The cast base of a floor-standing robot arm has a round opening, 240 mm across, in its underside, through which fitters reach screws and cables; this part closes it. It lies in a concentric recess 270 mm across and 5 mm deep, measured up from the floor face, and nothing may stand out below that face because the base sits flat on a steel plate. Six M4 threads for its screws are spaced evenly on a 255 mm circle in the land of the recess. Oil or water that gets into the base has to drain into the recess, from which a gutter 3 mm deep leads out under the foot; the part carries no load, and 200 are needed a year.

A cover without load, in a flat recess, can be a flat disc. I cut it by laser from 2 mm DC01 sheet and paint it; no bend or machining is needed.

The thickness follows from the recess. A 2 mm sheet leaves 3 mm below it, and an M4 button head takes 2.2 mm. With 3 mm sheet only 2 mm would be left, and the heads would touch the floor plate.

The disc is 268 mm across, 1 mm clear of the recess all round. Its land runs from 120 to 135 mm radius, so the six screw holes of 4.5 mm sit in the middle of it, on a 255 mm circle.

Four 6 mm drain holes lie on a 220 mm circle. That is inside the opening, so the land doesn't cover them, and what drips through reaches the gutter in the space under the sheet.

CAD program (CadQuery, mm):

```python
"""Base hatch. z = 0 is the underside of the sheet, 3 mm above the floor face."""

import math
import cadquery as cq


def ring(count, circle, start=0):
    turns = [math.radians(start + 360 * k / count) for k in range(count)]
    return [(circle / 2 * math.cos(a), circle / 2 * math.sin(a)) for a in turns]


CLEAR = {3: 3.4, 4: 4.5, 5: 5.5, 6: 6.6, 8: 9, 10: 11, 12: 13.5}
HATCH_SEAT_R = 135
SHEET = 2
HATCH_THREADS = ring(6, 255, 30)
HATCH_WEEPS = ring(4, 220)
WEEP_D = 6

result = (
    cq.Workplane("XY")
    .circle(HATCH_SEAT_R - 1)
    .extrude(SHEET)
    .faces(">Z")
    .workplane(origin=(0, 0, 0))
    .pushPoints(HATCH_THREADS)
    .hole(CLEAR[4])
    .faces(">Z")
    .workplane(origin=(0, 0, 0))
    .pushPoints(HATCH_WEEPS)
    .hole(WEEP_D)
)
```
